A side stream of water drives the timer of a pool cleaner. Design the wheel that it spins, with the first pinion on it.

The wheel turns on a fixed upright 3 mm pin. Zero is the top of the 8 mm boss at the pin's foot. The case floor is at −3.3 mm, and the nearest wall is 19.4 mm from the axis. Water enters through an 8 × 8 mm window, 4 to 12 mm up, with its jet passing 9 to 17 mm from the axis.

The pinion drives a wheel of 48 teeth, module 0.8, profile shift −0.3, on a pin 24 mm away. That wheel lies at 19 to 22 mm and overhangs the impeller. Another gear turns on the same pin, with its underside at 24 mm. The reduction is 4:1.

Expect 0.0004 N·m at 450 rpm, in screened pool water without grease. We build 60,000 a year.

With so little torque, friction decides. Acetal runs on a wet steel pin without grease, and wheel and pinion are one moulding.

A 2 mm disc, 36 mm across, carries everything and stays 1 mm below the overhanging gear. Ten blades hang from it, 1.6 mm thick, from 7 to 17.7 mm off the axis, so they span the whole jet. They reach 1 mm below the boss's top and pass outside it. A 7 mm hub stands on the boss as the thrust face.

The ratio asks for 12 teeth. A profile shift of +0.3 keeps so small a pinion from being undercut and matches the wheel's −0.3. The pinion ends at 23.8 mm, just under the next gear.

The bore is 3.2 mm at the disc and widens to both ends, so the pin guides it there. The gate is on the disc's rim, where its stub can't rub on a thrust face.

CAD program (CadQuery, mm):

```python
"""Timer impeller, upright about z. The top of the boss at the pin's foot, the brief's zero, lies at z = 63."""

from math import acos, cos, degrees, pi, radians, sin, tan
import cadquery as cq

DRAFT, LEAST_DRAFT = 0.6, 0.55
PINION = 12
SHIFT = 0.3
TIMER_MODULE = 0.8
TIMER_TOP = 107
TIMER_PIN = 3
TIMER_Z = 82
TIMER_STEP = 5
IMPELLER_R, IMPELLER_Z, IMPELLER_BLADES = 18, 63, 10


def polar(r, angle):
    return r * cos(radians(angle)), r * sin(radians(angle))


def widened(r, height, draft=DRAFT):
    """The radius r after widening over the height by the draft."""
    return r + height * tan(radians(draft))


def gear(module, count, shift, z0, z1):
    """A 20 degree spur gear with backlash for moulded teeth; a tooth lies on +x."""
    pitch = module * count / 2
    base, tip, root = pitch * cos(radians(20)), pitch + module * (1 + shift), pitch - module * (1.35 - shift)
    middle = (2 * base + tip) / 3

    def involute(a):
        return tan(a) - a

    def half(r):
        return degrees(
            (pi / 2 + 2 * shift * tan(radians(20)) - 0.09) / count
            + involute(radians(20))
            - involute(acos(min(base / r, 1)))
        )

    profile = cq.Workplane("XY", origin=(0, 0, z0)).moveTo(*polar(base, -half(base)))
    for k in range(count):
        at, following = 360 * k / count, 360 * (k + 1) / count
        profile = (
            profile
            .threePointArc(polar(middle, at - half(middle)), polar(tip, at - half(tip)))
            .lineTo(*polar(tip, at + half(tip)))
            .threePointArc(polar(middle, at + half(middle)), polar(base, at + half(base)))
            .threePointArc(polar(root, (at + following) / 2), polar(base, following - half(base)))
        )
    return profile.close().extrude(z1 - z0)


top = TIMER_Z - 1
foot = IMPELLER_Z + 0.1

# disc and hub
body = (
    cq.Workplane("XZ")
    .polyline([
        (0, foot),
        (3.5, foot),
        (widened(3.5, top - 2 - foot), top - 2),
        (widened(IMPELLER_R, 2), top - 2),
        (IMPELLER_R, top),
        (0, top),
    ])
    .close()
    .revolve(360, (0, 0), (0, 1))
)

pinion = gear(TIMER_MODULE, PINION, SHIFT, top, TIMER_Z + TIMER_STEP - 0.2)

blade_start, blade_end = 7, IMPELLER_R - 0.3
blades = (
    cq.Workplane("XY", origin=(0, 0, top - 2))
    .polarArray((blade_start + blade_end) / 2, 0, 360, IMPELLER_BLADES)
    .rect(blade_end - blade_start, 1.6)
    .extrude(IMPELLER_Z - 1 - (top - 2), taper=DRAFT)
)

# bore for the pin, narrowest at the disc
bore_r = (TIMER_PIN + 0.2) / 2
bore = (
    cq.Workplane("XZ")
    .polyline([
        (0, IMPELLER_Z),
        (widened(bore_r, top - 2 - IMPELLER_Z, LEAST_DRAFT), IMPELLER_Z),
        (bore_r, top - 2),
        (widened(bore_r, TIMER_TOP - (top - 2), LEAST_DRAFT), TIMER_TOP),
        (0, TIMER_TOP),
    ])
    .close()
    .revolve(360, (0, 0), (0, 1))
)

result = body.union(pinion).union(blades).cut(bore)
```
